Two parallel beams carry the track of a small stacker crane along the floor of a storage cabinet. Design the beam.

It lies on a welded steel base. Two cross members, 50 mm wide, stand 548 mm either side of the middle. At each end there is a 50 mm wide end member whose inner face is 1620 mm from the middle. Uprights and panels occupy the outer 30 mm of the end members, so 3280 mm of length is free. On top goes a 70 mm wide steel pad, welded on and then machined for the guide rail.

Each beam carries two of the crane's guide blocks, 500 mm apart. The crane's worst guide block presses down with 1200 N, anywhere along the track. Between supports the beam may sag 0.25 mm at most, or the crane's fork will place badly. There is room for 100 mm of width and 100 mm of height. Sixty are needed a year.

Sag decides this beam, not strength. The longest clear span is 1620 − 573 = 1047 mm. I treat it as simply supported, which is the cautious case.

A 60 × 60 × 4 mm tube would sag 0.29 mm under 1200 N and miss the limit. An 80 × 80 × 4 mm tube has a second moment of area of 1.17 million mm⁴ and sags 1200 × 1047³ / (48 × 210 000 × 1.17 million) = 0.12 mm. Both of a beam's blocks can stand in one span, each 273.5 mm from a support. Even with 1200 N on each, the tube sags 1200 × 273.5 × (3 × 1047² − 4 × 273.5²) / (24 × 210 000 × 1.17 million) = 0.17 mm, which is within the limit. The stress is only about 12 MPa.

I take S235 square tube, because it welds readily to the base and to the pad. The 80 mm top leaves 5 mm on each side of the pad for the weld. As drawn, with 4 mm corners, 1 mm of that is flat, but cold-formed tube with this wall has corners of about 8 mm radius. Its flat is then only 64 mm wide, and the pad's edges stand 8 − √(8² − 3²) = 0.6 mm clear of the tube. A weld can bridge that, so the drawing must ask for one that fills the groove between pad and corner, not for a plain 3 mm fillet. The rounder corners also lower the second moment of area to 1.11 million mm⁴; with both blocks in one span the tube then sags 0.17 × 1.17 / 1.11 = 0.18 mm, still within the limit.

The length is 3276 mm. Each end then rests on 18 mm of the end member and stops 2 mm short of the uprights. The beam is sawn square and has no holes: everything that needs accuracy is machined in the pad after welding.

The part in CadQuery (millimetres):

```python
"""Rail beam."""

import cadquery as cq

LENGTH = 3340
BAR = 30
RAIL_TUBE = (80, 80, 4)
BEAM_LENGTH = LENGTH - 2 * BAR - 4


def lying(section, length):
    """A tube along x that lies on z = 0 with its outer face at y = 0."""
    height, depth, wall = section
    return (
        cq.Workplane("XY")
        .box(length, depth, height, centered=(True, False, False))
        .edges("|X")
        .fillet(wall)
        .faces(">X")
        .workplane(centerOption="CenterOfMass")
        .rect(depth - 2 * wall, height - 2 * wall)
        .cutThruAll()
    )


result = lying(RAIL_TUBE, BEAM_LENGTH)
```
